A machined track bed is jacked true above a rough welded frame. The gap left under each sleeper end has to be filled before the bed is screwed down.

- The gap is 0 to 8 mm, nominally 4, between a flat strip 100 mm wide and a sleeper 160 mm long in the track's direction. The sleeper's outer corners have a 20 mm radius.
- From the middle of that contact area, two M12 holding screws pass at ±48 mm along the track. One M12 jack screw presses on the strip 32 mm further out, 24 mm to the right of the middle as seen from outside.
- The filler must go in and out from the outer side with all three screws in place.
- Load: up to 112 kN down.
- Damp workshop air.
- 1,440 sets a year.

With three screws standing in the gap, a plate with round holes could never be slid in. This one has three slots, 15 wide, open at the inner edge. Two run in to the holding screws and one runs 32 further to the jack screw. The pack is pushed in from outside until the slot ends reach the screws.

Its outline, 100 × 160 with two 20 mm corners, follows the contact area, so it supports the sleeper out to its edges and nothing sticks out. After the slots about 12,800 mm² remain, and 112 kN presses on them with 9 MPa.

The thicker leaves are laser-cut S235, tumbled, because a burr would hold the gap open, and zinc-plated against damp. The nominal pack is 4 thick; with foil from 0.05, the leaves make up any gap from 0 to 8. The narrowest finger between slots is 9 wide.

CAD program (CadQuery, mm):

```python
"""Shim pack."""

import cadquery as cq

SIDES = (-1, 1)
RISER_W = 800
CHORD_W = 100
CHORD_X = (RISER_W - CHORD_W) / 2
SLEEPER_W, SLEEPER_T = 160, 20
SLEEPER_BOLTS = [(s * CHORD_X, t * 48) for s in SIDES for t in SIDES]
JACKS = [(s * 382, s * 24) for s in SIDES]
SHIM_T, SHIM_SLOT = 4, 15  # leaves from 0.05 make up 0 to 8; drawn as one leaf

slots = (
    cq.Workplane("XY")
    .pushPoints([(x - CHORD_X - CHORD_W / 2, y) for x, y in SLEEPER_BOLTS + JACKS if x > 0])
    .slot2D(CHORD_W + SHIM_SLOT, SHIM_SLOT)
    .extrude(SHIM_T)
)

shim = (
    cq.Workplane("XY")
    .rect(CHORD_W, SLEEPER_W)
    .extrude(SHIM_T)
    .edges("|Z and >X")
    .fillet(SLEEPER_T)
    .cut(slots)
)

result = shim
```
